A removable panel closes the window in the back of a robot's base, and the joint must keep out dust and splash (IP54). Design the seal between them. Positions are from the window's centre.

1. The window is 102 x 102 mm with 8 mm corners.
2. The panel is 132 x 140 mm with 8 mm corners, and its centre lies 4 mm above the window's. The flat seat round the window is at least as large.
3. Eight M4 screws stand at 0 and ±59 mm across, and at -59, +4 and +67 mm up, with none in the middle. The five tapped holes at -59 and +4 mm go through the wall into the base; the screws go in with medium threadlocker, which seals the threads.
4. A steel ring, 8 mm outside and 2 mm thick, sits round each screw and sets the gap between panel and seat.
5. The panel comes off for service and goes back on the same seal.
6. 1,200 a year.

The gap is fixed at 2 mm by the steel rings, so the seal only has to be thicker than that and soft enough not to bend the panel between screws. I use closed-cell foam, 3 mm thick, which is squeezed by a third. Closed cells do not soak up splash, and the foam springs back after the panel has been off.

The outline follows the panel and the opening follows the window, so the foam uses all of the seat: 15 mm wide at the sides and bottom, 23 mm at the top. Eight 8 mm holes fit round the rings. The foam is narrowest there, with 4 mm left toward the window and 2.6 mm toward the outer corners. The band on the window side runs unbroken past every screw, so water that gets in round a ring does not reach the window. The foam cannot stop water that creeps along a thread, since five of the holes open into the base behind it. There the threadlocker is the seal, and it has to be renewed each time the panel goes back on.

Every edge is a plain cut through flat sheet, so one steel-rule die makes the piece in a single stroke.

The part in OpenSCAD (millimetres):

```openscad
// Rear gasket.

$fn = 96;

GASKET_T = 3;
GASKET_STOP_D = 8;
REAR_WINDOW = [102, 102];
PANEL = [132, 140];
PANEL_UP = 4;
PANEL_CORNER = 8;
PANEL_SCREWS = [for (y = [-59, 0, 59], z = [-63, 0, 63]) if (y != 0 || z != 0) [y, PANEL_UP + z]];

module rounded(size, corner) {
    offset(r = corner)
        square([size[0] - 2 * corner, size[1] - 2 * corner], center = true);
}

module panel_outline() {
    translate([0, PANEL_UP])
        rounded(PANEL, PANEL_CORNER);
}

// A flat outline less holes of diameter d at the points.
module perforated(points, d) {
    difference() {
        children();
        for (p = points)
            translate(p)
                circle(d = d);
    }
}

module rear_gasket_plan() {
    difference() {
        perforated(PANEL_SCREWS, GASKET_STOP_D)
            panel_outline();
        rounded(REAR_WINDOW, PANEL_CORNER);
    }
}

linear_extrude(height = GASKET_T)
    rear_gasket_plan();
```
